Each germicidal lamp of a disinfection robot stands in a cup at its lower end. The cup sits on the end of a level tube.

Datum: where lamp axis and tube axis cross; z up.

- Tube: 35 mm outside, 31 mm inside, ending 34 mm from the lamp axis, never taken out.
- Lamp socket: ceramic, 22 mm diameter, 16 mm long, fixed for good, with its top at z = 20. A 4 mm lead leaves its underside and goes into the tube.
- Lamp: 0.11 kg; its ceramic base is 18.5 mm in diameter, from z = 20 to 45. The quartz above must not be gripped.
- The live pins lie within 6.3 mm of the lamp axis and need 8 mm to any metal, through air and over surfaces.
- A silicone cushion, 35.6 mm outside and 6 mm thick, steadies the base.
- A roof lies at z = −21.
- Intense UV-C at close range.
- 80 a year.

At this distance the lamp would soon embrittle plastic, so the cup is 6061-T6. Eighty a year are milled from flat bar, tumbled and anodised black.

The socket stands on a seat at z = 4. A 22.4 mm recess holds only its lower 10 mm; the upper 6 mm stand free in a 30 mm room. Sideways through air, the pins keep 15 − 6.3 = 8.7 mm to the wall. Over the ceramic's surface the way to metal is 4.7 + 6 = 10.7 mm.

The cushion snaps past a 34 mm lip into a groove at z = 30 to 36.2, where it touches ceramic only. The cup ends at z = 52.

Below the seat, a 16 mm hole and a 14 mm cross bore lead the cable into the tube. The tube's socket is 28 mm deep with 0.2 mm for glue. A ball-shaped foot of 21 mm radius just reaches the roof.

The part in build123d (millimetres):

```python
"""Elbow. The lower lamp cup: the socket is bonded on a seat in it, and a cushion above that guides the lamp's base."""

from build123d import *

UP = (Align.CENTER, Align.CENTER, Align.MIN)
BOX_TOP = 917
LAMP_Z = 958
SOCKET_L = 16
FITTING_D = 42
WAIST_D = 40
SOCKET_BORE = 35.4
PASSAGE_D = 30
RIM_R, MOUTH_CHAMFER = 1, 0.8
BLEND_R = 5  # where the legs of a fitting meet
LOWER_ARM_Z = BOX_TOP + FITTING_D / 2
CUP_REACH = 62
CUP_STOP = 34
CUP_RISE = 52
ELBOW_LEDGE = 30
LEDGE_BORE = 22.4
LIP_BORE = 34
SOCKET_SEAT, SOCKET_LAP = LAMP_Z - SOCKET_L - LOWER_ARM_Z, 10  # the socket stands proud of its seat, so that the pins keep 8 mm from metal
SOCKET_LEAD_HOLE, ELBOW_FLOOR, ELBOW_WAY_D, ELBOW_WAY_Z = 16, -15, 14, -7
CUSHION_T = 6
GROOVE_W = CUSHION_T + 0.2


def lathe_section(points):
    """Half section (radius, z) of a round piece."""
    with BuildSketch(Plane.XZ) as section:
        with BuildLine():
            Polyline(*points, close=True)
        make_face()
    return section.sketch


INWARD = Rot(0, -90, 0)


def branch_profile(reach, stop):
    return [(WAIST_D / 2, 0), (WAIST_D / 2, stop - 3), (FITTING_D / 2, stop + 3), (FITTING_D / 2, reach)]


def branch(reach, stop):
    """One leg of a fitting along z: a waist and a socket with a rounded rim."""
    with BuildPart() as leg:
        revolve(lathe_section([(0, 0), *branch_profile(reach, stop), (0, reach)]), Axis.Z)
        fillet(leg.edges().group_by(Axis.Z)[-1], RIM_R)
    return leg.part


def upright(rise):
    """The upright leg of a hub or an elbow, on a ball foot."""
    r = FITTING_D / 2
    with BuildPart() as leg:
        with BuildSketch(Plane.XZ):
            with BuildLine():
                CenterArc((0, 0), r, -90, 90)
                Polyline((r, 0), (r, rise), (0, rise), (0, -r))
            make_face()
        revolve(axis=Axis.Z)
        fillet(leg.edges().group_by(Axis.Z)[-1], RIM_R)
    return leg.part


def creases(part):
    """The edges along which the legs of a fitting meet each other and the ball foot."""
    on_foot = [edge for edge in part.edges().filter_by(GeomType.CIRCLE) if 1 < edge.arc_center.length < WAIST_D / 2]
    return [edge for edge in part.edges() if edge.geom_type not in (GeomType.LINE, GeomType.CIRCLE)] + on_foot


def branch_bore(reach, stop, passage, floor=0):
    """The leg's inside: the socket, with a shoulder for the tube and a lead-in, and the way for the leads"""
    r = SOCKET_BORE / 2
    with BuildPart() as bore:
        revolve(lathe_section([(0, stop), (r, stop), (r, reach - MOUTH_CHAMFER), (r + MOUTH_CHAMFER, reach), (0, reach)]), Axis.Z)
        if passage:
            with Locations((0, 0, floor)):
                Cylinder(passage / 2, stop - floor, align=UP)
    return bore.part


def cushion_groove(ledge, bore):
    """Outline (radius, z) of the groove above a ledge, and of the lip that keeps the cushion in it"""
    top = ledge + GROOVE_W
    return [(bore / 2, ledge), (SOCKET_BORE / 2, ledge), (SOCKET_BORE / 2, top), (LIP_BORE / 2, top)]


lap, lip = SOCKET_SEAT + SOCKET_LAP, LIP_BORE / 2
way = [(SOCKET_LEAD_HOLE / 2, ELBOW_FLOOR), (SOCKET_LEAD_HOLE / 2, SOCKET_SEAT), (LEDGE_BORE / 2, SOCKET_SEAT), (LEDGE_BORE / 2, lap), (PASSAGE_D / 2, lap),
       *cushion_groove(ELBOW_LEDGE, PASSAGE_D), (lip, CUP_RISE - MOUTH_CHAMFER), (lip + MOUTH_CHAMFER, CUP_RISE)]
with BuildPart() as elbow:
    add(upright(CUP_RISE))
    with Locations(INWARD):
        add(branch(CUP_REACH, CUP_STOP))
    fillet(creases(elbow.part), BLEND_R)
    with Locations(INWARD):
        add(branch_bore(CUP_REACH, CUP_STOP, 0), mode=Mode.SUBTRACT)
    with Locations(Pos(0, 0, ELBOW_WAY_Z) * INWARD):
        Cylinder(ELBOW_WAY_D / 2, CUP_STOP, align=UP, mode=Mode.SUBTRACT)
    revolve(lathe_section([(0, ELBOW_FLOOR), *way, (0, CUP_RISE)]), Axis.Z, mode=Mode.SUBTRACT)

result = elbow.part
```
